- Closes the top of one cheek of a roller carriage and keeps dirt off two rollers.
- Datum: carriage middle. The cheek is 90 mm long and lies 18 to 35 mm from the middle line. The beam's side is 15 mm from that line.
- Roller screws at ±25 mm along, 24.25 mm out. Their heads, 9.5 mm across, stand above the cheek. The rollers end 0.5 mm below its top.
- An oil felt, 8 mm across, sits flush at 0 along, 20.7 mm out. It must stay in and take oil from above.
- M3 threads at ±40 mm along, 30.5 mm out, and at ±12.5 mm along, 22 mm out.
- Little load: at most a light chain arm clamped on top; splashes. Each carriage has two cheeks: 1,800 a year.

Nothing here needs depth, so the lid is a flat laser-cut piece of 1.5 mm 5052, anodised against splashes.

It measures 90 x 18.5 mm. It follows the cheek's outer edge and reaches 1.5 mm past the inner one, over the open side of the roller pockets, which leaves another 1.5 mm to the beam. Two 10.5 mm eyes pass the 9.5 mm screw heads, so the rollers' screws can be tightened with the lid in place.

The oil hole is 5 mm, smaller than the 8 mm felt. Oil gets in and the felt can't climb out. It sits 22 mm out, in line with the two inner screws, and still lies wholly over the felt.

All holes mirror about the middle. The same lid, turned half round, therefore fits the opposite cheek, and one drawing covers all 1,800.

CAD program (OpenSCAD, mm):

```openscad
// Roller lid.

$fn = 96;

clear_3 = 3.4;
guide_d = 6;
guide_y = 14;
car_l = 90;
car_w = 70;
roller_root = 14.5;
roller_x = 25;
roller_y = guide_y + (guide_d + roller_root) / 2;
lid_w = 18.5;
lid_t = 1.5;
lid_eye = 10.5;
oil_d = 5;
lid_r = 1;
lid_screws = [[-40, 30.5], [-12.5, 22], [12.5, 22], [40, 30.5]];

module rounded_rectangle(size, r) {
    offset(r)
        square([size.x - 2 * r, size.y - 2 * r], center = true);
}

linear_extrude(lid_t)
    difference() {
        translate([0, (car_w - lid_w) / 2])
            rounded_rectangle([car_l, lid_w], lid_r);
        for (x = [-roller_x, roller_x])
            translate([x, roller_y])
                circle(d = lid_eye);
        for (p = lid_screws)
            translate(p)
                circle(d = clear_3);
        translate([0, lid_screws[1].y])
            circle(d = oil_d);
    }
```
